This is the insulating body of a solar connector, the half with the nose. Datum: its mating face; forward is into the other half.

Forward:
- The mate's mouth is 9.7 mm across and 5 deep. Its bore narrows from 8.4 to 8.1, ends at 23, and has flats 7.4 to 7.2 apart, facing the latches, in its last 9 mm.
- Latch channels lie 5.8 to 8.05 mm from the axis and are 5.3 wide. Bridges are 7.0 long, undercut 20°, with 4.8 mm windows beyond.
- The mate's pin is 4.0 mm. The socket contact, 5.3 mm, must stop with its tip at 19.2.
- O-ring: 7.1 x 1.6.

Backward:
- A 6.0 mm square clip, 8.5 long, with its front at 2.3.
- Nut seat at 13, M14 x 1.5 thread to 23. Seal shoulder, 10.2 mm across, with its front at 19.5.

It must hold a 50 N pull, be finger-safe and IP65 plugged, and stay within 21 mm across, at -40 to 110 °C. 800,000 a year.

The latch arms decide the material: they must spring, yet hold 25 N each. I use PC V0, injection moulded. The arms taper from 1.3 to about 1.0 mm and flex 0.65 mm past the bridges, at 1.5 x 1.3 x 0.65 / 7.2² = 2.4% strain. The barbs are hooked 20° to match the undercut, so a pull draws them in. Hot strength is to be tested.

The nose is 22.5 mm long, 8.0 across, with flats from 7.4 to 7.05 that clear the mate's by about 0.08 a side. The O-ring groove, 7.4 across, gives a 28% squeeze in the mouth. A lip 3.3 mm thick with a 4.3 hole stops the socket, guides the pin and keeps fingers out.

The mould parts through the latch plane. One long rear core forms the recess, a funnel, the square pocket and the socket's bore, so these step down inward. Pockets in the flats thin the body to a 1.6 mm web.

CAD program (CadQuery, mm):

```python
"""Male housing. z runs forward from the nut seat, so the mating face lies at z = 13; x runs through the latches."""

from math import radians, tan
import cadquery as cq

DRAFT = 0.55
TAPER = 2 * tan(radians(DRAFT))  # of a drafted diameter
LEAD_IN, ROOT_R, PLAY = 0.4, 0.3, 0.1
BODY_D, BODY_FLATS, FLANGE_T = 18.8, 12.3, 1.5
CONE_D, WAIST_D, WAIST_FROM, WAIST_TO, SLEEVE_D = 15, 10.5, 5.5, 9.5, 12
BELT_D, BELT_FROM, BELT_TO = 11.5, 6.3, 8.7
POCKET_W, POCKET_END, POCKET_R, WEB_T = 13.4, 11.5, 0.6, 1.6
THREAD_D, THREAD_PITCH, THREAD_L = 14, 1.5, 10
RECESS_D, RECESS_FLOOR, CHAMBER_MOUTH, CHAMBER_D, CHAMBER_FLOOR = 10.2, -6.5, 8.1, 7.9, -1
MALE_L, NOSE_D, NOSE_TIP_D, NOSE_L, NOSE_FLATS, STEP_D, STEP_L = 13, 8.0, 7.9, 22.5, 7.4, 9.2, 4.5
NOSE_TIP = MALE_L + NOSE_L
LIP_D, FUNNEL_L = 4.3, 0.6
LIP_L, NOSE_BORE, NOSE_SEAT = 3.3, 5.8, 5.4  # the socket lies as far back as the standard pin reaches
GROOVE_D = 7.4
GROOVE_W = 2.2
ORING_Z = MALE_L + 2.4
ARM_X = 6.9
ARM_T = 1.0
ARM_ROOT_T = 1.3
ARM_ROOT_R = 0.5
ARM_W = 5
ARM_L = 11
ARM_TIP, ARM_TIP_W = 0.5, 3.6
BARB_AT, BARB_H, BARB_LAND = 7.2, 0.8, 0.7
HOOK = tan(radians(20))  # barb and bridge are undercut, so that a pull draws them together
NUT_D = 17.8
SOCKET_TIP = NOSE_TIP - LIP_L
CLIP_W = 6
CLIP_TO = 10.7
CLIP_T = 0.2
CLIP_R = 0.8
CLIP_TIGHT = 0.06


def turned(points):
    """Revolves an outline about z; a point is (diameter, z) or (diameter, z, corner radius)."""
    corners = [(d / 2, z) for d, z, *_ in points]
    outline = cq.Sketch().polygon(corners + corners[:1])
    for d, z, radius in (p for p in points if len(p) == 3):
        outline = outline.reset().vertices(cq.NearestToPointSelector((d / 2, z, 0))).fillet(radius)
    return cq.Workplane("XZ").placeSketch(outline.reset()).revolve(360, (0, 0, 0), (0, 1, 0))


def rounded(width, height, radius):
    return cq.Sketch().rect(width, height).vertices().fillet(radius).reset()


def coring(width, z0, z1, draft):
    """A pocket in each flat of a housing, down to the web between them."""
    return (
        cq.Workplane("XZ", origin=(0, -WEB_T / 2, (z0 + z1) / 2))
        .placeSketch(rounded(width, z1 - z0, POCKET_R))
        .extrude(BODY_FLATS / 2, taper=-draft)
        .faces(">Y").edges().fillet(ROOT_R)
        .mirror("XZ", union=True)
    )


def housing_body(length):
    """Flatted body, flange, cored waist with its raised belt, and gland thread."""
    body = (
        cq.Workplane("XZ")
        .moveTo(0, (FLANGE_T / 2 + length) / 2)
        .rect(2 * BODY_D, length - FLANGE_T / 2)
        .extrude(BODY_FLATS / 2, taper=DRAFT)
        .mirror("XZ", union=True)
    )
    flange = (
        cq.Workplane("XZ")
        .moveTo(0, FLANGE_T / 2)
        .rect(2 * BODY_D, FLANGE_T)
        .extrude(BODY_D, taper=DRAFT)
        .mirror("XZ", union=True)
    )
    envelope = turned([(0, -1), (NUT_D - 1, -1), (BODY_D, FLANGE_T - LEAD_IN), (BODY_D, length - LEAD_IN),
                       (BODY_D - 4 * LEAD_IN, length + LEAD_IN), (0, length + LEAD_IN)])
    core = turned([(0, -THREAD_L), (THREAD_D - THREAD_PITCH, -THREAD_L), (THREAD_D, THREAD_PITCH / 2 - THREAD_L),
                   (THREAD_D, FLANGE_T / 2), (CONE_D, FLANGE_T - 2 * PLAY), (WAIST_D, WAIST_FROM),
                   (WAIST_D, BELT_FROM - PLAY), (BELT_D, BELT_FROM), (BELT_D, BELT_TO), (WAIST_D, BELT_TO + PLAY),
                   (WAIST_D, WAIST_TO), (SLEEVE_D, POCKET_END), (0, POCKET_END)])
    return (
        body.union(flange)
        .intersect(envelope)
        .cut(coring(POCKET_W, FLANGE_T + PLAY, POCKET_END - PLAY, DRAFT))
        .union(core)
    )


def rear_bore():
    """Seal recess, and a chamber that funnels into the clip's pocket. The pocket is longer than the clip, so that its spurs have plastic behind them."""
    bore = turned([(0, -THREAD_L), (RECESS_D + PLAY, -THREAD_L), (RECESS_D, RECESS_FLOOR, ROOT_R),
                   (CHAMBER_MOUTH, RECESS_FLOOR), (CHAMBER_D, CHAMBER_FLOOR), (0, CHAMBER_FLOOR + CHAMBER_D / 2)])
    pocket = (
        cq.Workplane("YX", origin=(0, 0, CLIP_TO))
        .placeSketch(rounded(CLIP_W - CLIP_TIGHT, CLIP_W - CLIP_TIGHT, CLIP_R + CLIP_T))
        .extrude(CLIP_TO - CHAMBER_FLOOR, taper=-DRAFT)
    )
    return bore.union(pocket)


def latch_arm():
    """Thicker and rounded at the root, with a hooked barb and a tip that narrows to find its channel."""
    barb, end, outer = MALE_L + BARB_AT, MALE_L + ARM_L, ARM_X + ARM_T
    inner, foot = outer - ARM_ROOT_T, ARM_ROOT_R + PLAY / 2
    outline = cq.Workplane("XZ").polyline([
        (inner, MALE_L), (inner - foot, MALE_L), (inner - foot, MALE_L - ARM_T), (outer + foot, MALE_L - ARM_T),
        (outer + foot, MALE_L), (outer, MALE_L), (outer, barb + HOOK * BARB_H), (outer + BARB_H, barb),
        (outer + BARB_H, barb + BARB_LAND), (outer - PLAY, end), (outer - PLAY - ARM_TIP, end),
        (ARM_X, barb + BARB_LAND)]).close().val()
    face = cq.Face.makeFromWires(outline)
    roots = [min(face.Vertices(), key=lambda v: (v.Center() - cq.Vector(x, 0, MALE_L)).Length) for x in (inner, outer)]
    side = face.fillet2D(ARM_ROOT_R, roots).outerWire()
    # drafted from the middle of the arm to its edges
    edge = side.offset2D(-ARM_W / 2 * tan(radians(DRAFT)), "intersection")[0].translate(cq.Vector(0, -ARM_W / 2, 0))
    arm = cq.Workplane(obj=cq.Solid.makeLoft([side, edge], True)).mirror("XZ", union=True)
    narrowing = (
        cq.Workplane("YZ")
        .polyline([(ARM_W / 2, barb + BARB_LAND + PLAY), (ARM_W, end + 1), (ARM_TIP_W / 2, end + PLAY)])
        .close()
        .extrude(BODY_D)
    )
    return arm.cut(narrowing).cut(narrowing.mirror("XZ"))


step_end = MALE_L + STEP_L
groove_from, groove_to = ORING_Z - GROOVE_W / 2, ORING_Z + GROOVE_W / 2
flat_top, arm = (NOSE_FLATS - TAPER * NOSE_D) / 2, latch_arm()

# nose with its O-ring groove and two flats
nose = turned([(0, POCKET_END), (STEP_D, POCKET_END), (STEP_D, groove_from), (GROOVE_D, groove_from, ROOT_R),
               (GROOVE_D, groove_to, ROOT_R), (STEP_D, groove_to), (STEP_D, step_end - LEAD_IN), (NOSE_D, step_end),
               (NOSE_TIP_D, NOSE_TIP, LEAD_IN), (0, NOSE_TIP)])
flat = [(NOSE_FLATS / 2, 0), (flat_top, -NOSE_D), (BODY_D, 0), (flat_top, NOSE_D)]
beside_flat = (
    cq.Workplane("XY", origin=(0, 0, step_end))
    .polyline(flat).close()
    .workplane(offset=NOSE_L)
    .polyline([(x - NOSE_L * TAPER / 2, y) for x, y in flat]).close()
    .loft(ruled=True)
)
nose = nose.cut(beside_flat).cut(beside_flat.rotate((0, 0, 0), (0, 0, 1), 180))

housing = (
    nose.union(housing_body(MALE_L))
    .union(arm)
    .union(arm.rotate((0, 0, 0), (0, 0, 1), 180))
    .cut(rear_bore())
)
# the socket's bore, ending at the lip that stops the socket, guides the pin and keeps fingers out
housing = housing.cut(
    turned([(0, CLIP_TO), (NOSE_BORE, CLIP_TO), (NOSE_SEAT, SOCKET_TIP), (LIP_D - PLAY, SOCKET_TIP),
            (LIP_D, NOSE_TIP - FUNNEL_L), (LIP_D + 2 * LEAD_IN, NOSE_TIP), (0, NOSE_TIP)]))

result = housing
```
